A spinning lidar looks out just above the deck of a small robot. This cap shields it from above and carries a ring of lights.

Datum: deck surface on the lidar's axis; x forward, y left, z up.
- Lidar head: 56 mm across, top at z 12, turning. Its view between z 2 and 9 must stay as open as possible all round.
- Deck: 2.5 mm thick, with 3.4 mm holes on a 36.5 mm radius at 45, 135, 225 and 315 degrees. 2.9 × 13 mm screws come up through three; the lights' lead comes through the one at 135.
- Light board: 81 mm disc, 1.6 mm thick, with a 3.2 mm hole at y −20 to set its angle.
- Light ring: 85.7 mm outside, bonded to this part at z 21.
- Knocks from feet and cartons; 1,500 a year.

The lidar's view must pass under the cap, so four thin posts carry it in place of a wall. Polycarbonate is tough, which such thin posts need against knocks, and the piece moulds in one shot. It cracks easily from a notch, though, and a sharp corner between post and floor would be one, just where a knock bends the post hardest. Each post therefore has a 0.6 mm radius round its root; the skirt's own fillet starts 1 mm from the post, so 0.4 mm of flat floor is left between them.

The posts are about 6 mm across. Seen from the axis each hides roughly 10 degrees, a loss that has to be accepted. Three have blind pilot holes for the screws from below; the fourth is bored through, so the lead hides inside it and needs no post of its own.

The floor is 1.4 mm thick with its underside at z 13.6, which leaves 1.6 mm over the turning head. A skirt hangs from its edge to z 10, just above the view.

On top, a thin rim rises to z 21 for the light ring, and a small peg fits the board's hole. Rim, skirt and posts all taper for release from the mould.

The part in CadQuery (millimetres):

```python
"""Turret cap. The origin is on the lidar's axis, 100 below the deck: z 100 here is z 0 in the brief."""

import math
import cadquery as cq

TOP_Z = 100
PILOT_29 = 2.3
TURRET_D = 86
CAP_Z = 110
CAP_FLOOR = (113.6, 115)
CAP_TOP = 121
POST_R, POST_ANGLES = 36.5, (45, 225, 315, 135)  # the last post carries the lead
POSTS = [(POST_R * math.cos(math.radians(a)), POST_R * math.sin(math.radians(a))) for a in POST_ANGLES]
RING_PEG = (0, -20)


def cones(points, z, r_bottom, r_top, height):
    """Upright cones standing at height z on the (x, y) points."""
    cone = cq.Solid.makeCone(r_bottom, r_top, height)
    return cq.Workplane("XY", origin=(0, 0, z)).pushPoints(points).eachpoint(lambda loc: cone.moved(loc), True)


def circles(radius):
    """A filter for the circular edges of one radius."""
    return lambda e: e.geomType() == "CIRCLE" and abs(e.radius() - radius) < 0.01


r, (under, floor) = TURRET_D / 2, CAP_FLOOR
result = (
    cq.Workplane("XZ")
    .polyline([(0, under), (r - 2, under), (r - 1.9, CAP_Z), (r - 0.1, CAP_Z), (r, under), (r, floor), (r - 0.15, CAP_TOP), (r - 1.85, CAP_TOP), (r - 2, floor), (0, floor)])
    .close()
    .revolve(360, (0, 0, 0), (0, 1, 0))
    .edges().filter(circles(r - 2)).fillet(0.4)
    .union(cones(POSTS, TOP_Z, 2.9, 3.1, under - TOP_Z))
    .edges().filter(circles(3.1)).fillet(0.6)  # the posts' roots, where a sharp corner would crack
    .cut(cones(POSTS[:3], TOP_Z, PILOT_29 / 2 + 0.05, PILOT_29 / 2 - 0.1, under - TOP_Z))
    .cut(cones(POSTS[3:], TOP_Z, 1.6, 1.45, floor - TOP_Z))
    .union(cones([RING_PEG], floor, 1.4, 1.3, 2.5))  # clocks the light board
)
```
